- Cools a receiver's amplifiers by natural draught.
- Datum: flat device face x 0, middle of its length y 0, floor z 0.
- Devices, one M3 screw each, as y at z: six output transistors −32.5, −6.5, 19.5, 45.5, 71.5, 97.5 at 33.8; three bias transistors −19.5, 32.5, 84.5 at 25.8; regulators −97.5, −84.5 at 30.8; amplifier chip −58.5 at 34.8; thermistor 58.5 at 30.8.
- Floor: M3 screws from below at y ±105.5, 12 and 58 mm behind the face. Air slots lie between them.
- Room: cover at z 127.5, a steel beam 70 mm behind the face.
- Heat: 90 W for hours in a 35 °C room; a cut-out trips at 100 °C.
- 60,000 a year.

90 W may raise the sink by at most 65 K, so it needs less than 0.7 K/W. An aluminium extrusion with upright fins gives the most surface for its cost: sawn to 118 mm, it only needs drilling and tapping.

The section is 217 mm long and 64 mm deep, with a 6 mm base. Fifteen fins taper from 3 to 2 mm between two 6 mm end walls. That is about 0.28 m² and an estimated 0.55 K/W, or 50 K at 90 W, still to be tested.

All devices sit on a 13 mm grid, so the fins have the same pitch, shifted by half. Every M3 hole then comes out in a gap and can be tapped right through the base. The end walls are thick enough for the floor screws, in blind M3 holes with 8.5 mm of thread. The top stays 9.5 mm below the cover so that the air can leave.

CAD program (FreeCAD, mm):

```python
"""Heat sink."""

import FreeCAD as App
import Part
from FreeCAD import Vector

FLOOR_Z = 18
SHEET_T = 1.21
DECK_Z = FLOOR_Z + SHEET_T
SINK_Y, SINK_H, SINK_W, SINK_BASE, FIN_PITCH, FIN_GAPS, FIN_ROOT = 178, 118, 64, 6, 13, 16, 3
GAP_Y = [SINK_Y + (i - (FIN_GAPS - 1) / 2) * FIN_PITCH for i in range(FIN_GAPS)]
SINK_END = FIN_GAPS * FIN_PITCH / 2 + FIN_ROOT / 2
SINK_SCREWS = [(x, SINK_Y + s * SINK_END) for x in (-12, 6 - SINK_W) for s in (-1, 1)]
CHANNEL_Y, REGULATOR_Y, REAR_AMP_Y, THERMISTOR_Y = GAP_Y[6::4], GAP_Y[:2], GAP_Y[3], GAP_Y[12]
OUTPUT_Y = [y + s * FIN_PITCH for y in CHANNEL_Y for s in (-1, 1)]
CHIN_Z = 38
# packages: (height, hole); hole: down from the top
TO_3P, TO_126 = (20, 5), (11, 4)
TO_220F, TO_220F_11 = (15.5, 3.5), (19.5, 3.5)
RING_LUG = (16, 4)
ON_SINK = {TO_3P: OUTPUT_Y, TO_126: CHANNEL_Y, TO_220F: REGULATOR_Y, TO_220F_11: [REAR_AMP_Y], RING_LUG: [THERMISTOR_Y]}


def sink_section():
    points = [(0, -SINK_END - 3), (0, SINK_END + 3)]
    points += [(-SINK_W, SINK_END + 3), (-SINK_W, SINK_END - 3), (-SINK_BASE, SINK_END - 3)]
    for i in reversed(range(FIN_GAPS - 1)):
        y = (i - (FIN_GAPS - 2) / 2) * FIN_PITCH
        points += [
            (-SINK_BASE, y + FIN_ROOT / 2),
            (-SINK_W, y + 1),
            (-SINK_W, y - 1),
            (-SINK_BASE, y - FIN_ROOT / 2),
        ]
    points += [(-SINK_BASE, 3 - SINK_END), (-SINK_W, 3 - SINK_END), (-SINK_W, -SINK_END - 3)]
    return Part.Face(Part.makePolygon([Vector(x, y, 0) for x, y in points + points[:1]]))


def upright_edges(shape, x):
    return [
        e
        for e in shape.Edges
        if len(e.Vertexes) == 2
        and all(abs(v.X - x) < 1e-4 for v in e.Vertexes)
        and abs(e.Vertexes[0].Z - e.Vertexes[1].Z) > SINK_H / 2
    ]


def screw_z(package):
    height, hole = package
    return CHIN_Z + height - hole


DEVICE_HOLES = [(y - SINK_Y, screw_z(package) - DECK_Z) for package, ys in ON_SINK.items() for y in ys]
SINK_TAP, SINK_DRILL = 8.5, 10.5

sink = sink_section().extrude(Vector(0, 0, SINK_H))
sink = sink.makeFillet(2, upright_edges(sink, -SINK_BASE))  # fin roots
sink = sink.makeFillet(0.8, upright_edges(sink, -SINK_W))  # fin tips

device_holes = [Part.makeCylinder(1.5, SINK_BASE + 1, Vector(0, y, z), Vector(-1, 0, 0)) for y, z in DEVICE_HOLES]
screws = [Vector(x, y - SINK_Y, 0) for x, y in SINK_SCREWS]
sink = sink.cut(device_holes)
sink = sink.cut([Part.makeCylinder(1.5, SINK_TAP, p) for p in screws])
sink = sink.cut([Part.makeCylinder(1.25, SINK_DRILL, p) for p in screws])

result = sink
Part.show(result)
```
